- Tops the left tower of a small gantry, holding the upper ends of a lifting screw and two guide rods, and the motor that turns the screw.
- Datum: the screw's axis, on the cap's underside.
- Bearing on the screw: 26 outside, 8 wide, top at height 20. It is already on when the cap comes down, and must float lengthwise.
- 16 mm rods 42 ahead and behind, ending at height 14.
- NEMA 23 motor, 50 outward, hanging below: pilot 38.1, holes on 47.14, shaft 20 long. Its pulley sits above the cap. Belt tension needs 4 of movement.
- An 8 mm position switch 24 ahead; a lead passes near the motor.
- Upright plates 87.5 outward and 66 ahead, M5 screws.
- The beam can strike the underside 33 inward with 490 N.
- One per robot, 30 a year.

The motor's short shaft shapes this part. Through a 20 mm plate it would end flush with the top. I sink the motor 14 into the underside, which leaves a 6 mm floor and 14 of shaft for the pulley. Pilot and screw holes are slots with 4 of travel.

The plate is phenolic laminate, milled, 126 x 140. The bearing's bore goes right through at 26, with a lead-in below, so the cap slides down over the bearing and leaves it free to float. The rod sockets are 14 deep and open the same way.

The motor's pocket stops 6 from the bearing's bore, and the switch hole 7 from it.

If the outer upright alone held the cap, 490 N at the strike point would bend it across the pocket's far edge with a lever of 114. The full-depth strips beside the pocket, about 64 wide together, then carry some 13 MPa.

CAD program (FreeCAD, mm):

```python
"""Left cap."""

import FreeCAD as App
import Part
from FreeCAD import Vector

UP = Vector(0, 0, 1)
DOWN = Vector(0, 0, -1)
FRONT = Vector(-1, 0, 0)
LEFT = Vector(0, 1, 0)
SIDES = (1, -1)  # left, right
PITCH = {2.5: 0.45, 3: 0.5, 4: 0.7, 5: 0.8, 6: 1.0, 8: 1.0, 10: 1.5}  # M8 has its fine pitch
CLEAR = {2.5: 2.9, 3: 3.4, 4: 4.5, 5: 5.5, 6: 6.6, 10: 11}
LEAD_IN = 0.5
ROUTER_R = 4.5  # inside corners of routed plates
MOTOR_W = 57
MOTOR_HOLES = 47.14
MOTOR_PILOT = 38.1
BEARING_D = 26
ROD_D = 16
SENSOR_D = 8
CAP_T = 20
TOWER_FRONT, TOWER_REAR, TOWER_IN, TOWER_OUT = -66, 60, -52.5, 87.5
UPRIGHT_REAR = 46
UPRIGHT_SCREW_X, UPRIGHT_SCREW_IN, WEB_SCREW_Y = (-44, 37), 10, (49, 74)
Z_ROD_X = 42
CAP_SOCKET = 14
Z_MOTOR_Y, Z_MOTOR_SUNK, Z_MOTOR_SLIDE = 50, 14, 4
HOME_X, HOME_WIRE = -24, (-42, 61)


def square_of(a):
    return [(i * a / 2, j * a / 2) for i in SIDES for j in SIDES]


def drill(shape, points, out, d, depth):
    for p in points:
        shape = shape.cut(Part.makeCylinder(d / 2, depth, Vector(*p), -out))
    return shape


def cone(shape, points, out, d, top):
    for p in points:
        shape = shape.cut(Part.makeCone(top / 2, d / 2, (top - d) / 2, Vector(*p), -out))
    return shape


def seat(shape, points, out, d, depth):
    """A reamed or bored hole with its lead-in."""
    shape = drill(shape, points, out, d, depth)
    return cone(shape, points, out, d, d + 2 * LEAD_IN)


def tap(shape, points, out, d, depth):
    """A blind thread; its core hole runs three pitches further."""
    shape = drill(shape, points, out, d, depth)
    return drill(shape, points, out, round(d - PITCH[d], 2), depth + 3 * PITCH[d])


def slot(x, y, slide, d, height):
    """A slot along Y, standing on the XY plane."""
    r = d / 2
    y1, y2 = y - slide / 2, y + slide / 2
    outline = Part.Wire([
        Part.LineSegment(Vector(x + r, y1, 0), Vector(x + r, y2, 0)).toShape(),
        Part.Arc(Vector(x + r, y2, 0), Vector(x, y2 + r, 0), Vector(x - r, y2, 0)).toShape(),
        Part.LineSegment(Vector(x - r, y2, 0), Vector(x - r, y1, 0)).toShape(),
        Part.Arc(Vector(x - r, y1, 0), Vector(x, y1 - r, 0), Vector(x + r, y1, 0)).toShape(),
    ])
    return Part.Face(outline).extrude(Vector(0, 0, height))


def upright_edges(shape):
    return [e for e in shape.Edges if e.BoundBox.ZLength > 1]


Z_RODS = [(s * Z_ROD_X, 0) for s in SIDES]


def tower_plate(thickness, screw_z):
    """The cap's outline, with the threads for the upright plates outward and ahead."""
    plate = Part.makeBox(TOWER_REAR - TOWER_FRONT, TOWER_OUT - TOWER_IN, thickness, Vector(TOWER_FRONT, TOWER_IN, 0))
    corner = [e for e in upright_edges(plate)
              if e.CenterOfMass.x > TOWER_REAR - 0.1 and e.CenterOfMass.y > TOWER_OUT - 0.1]
    plate = plate.makeFillet(TOWER_REAR - UPRIGHT_REAR, corner)
    plate = tap(plate, [(x, TOWER_OUT, screw_z) for x in UPRIGHT_SCREW_X], LEFT, 5, 12)
    return tap(plate, [(TOWER_FRONT, y, screw_z) for y in WEB_SCREW_Y], FRONT, 5, 12)


def tower_cap():
    cap = tower_plate(CAP_T, CAP_T - UPRIGHT_SCREW_IN)
    cap = seat(cap, [(0, 0, 0)], DOWN, BEARING_D, CAP_T)  # the cap slides down over the screw's upper bearing, a 6000, which floats in this bore
    return seat(cap, [(x, y, 0) for x, y in Z_RODS], DOWN, ROD_D, CAP_SOCKET)


cap = tower_cap()

pocket_x, pocket_y = MOTOR_W + 3, MOTOR_W + Z_MOTOR_SLIDE + 1
pocket = Part.makeBox(pocket_x, pocket_y, Z_MOTOR_SUNK, Vector(-pocket_x / 2, Z_MOTOR_Y - pocket_y / 2, 0))
cap = cap.cut(pocket.makeFillet(ROUTER_R, upright_edges(pocket)))

# NEMA 23 face, slotted to tension the belt
cap = cap.cut(slot(0, Z_MOTOR_Y, Z_MOTOR_SLIDE, MOTOR_PILOT + 0.3, CAP_T))
for x, y in square_of(MOTOR_HOLES):
    cap = cap.cut(slot(x, Z_MOTOR_Y + y, Z_MOTOR_SLIDE, CLEAR[4], CAP_T))

cap = drill(cap, [(HOME_X, 0, CAP_T)], UP, SENSOR_D, CAP_T)
cap = drill(cap, [(*HOME_WIRE, CAP_T)], UP, 7, CAP_T)

result = cap
Part.show(result)
```
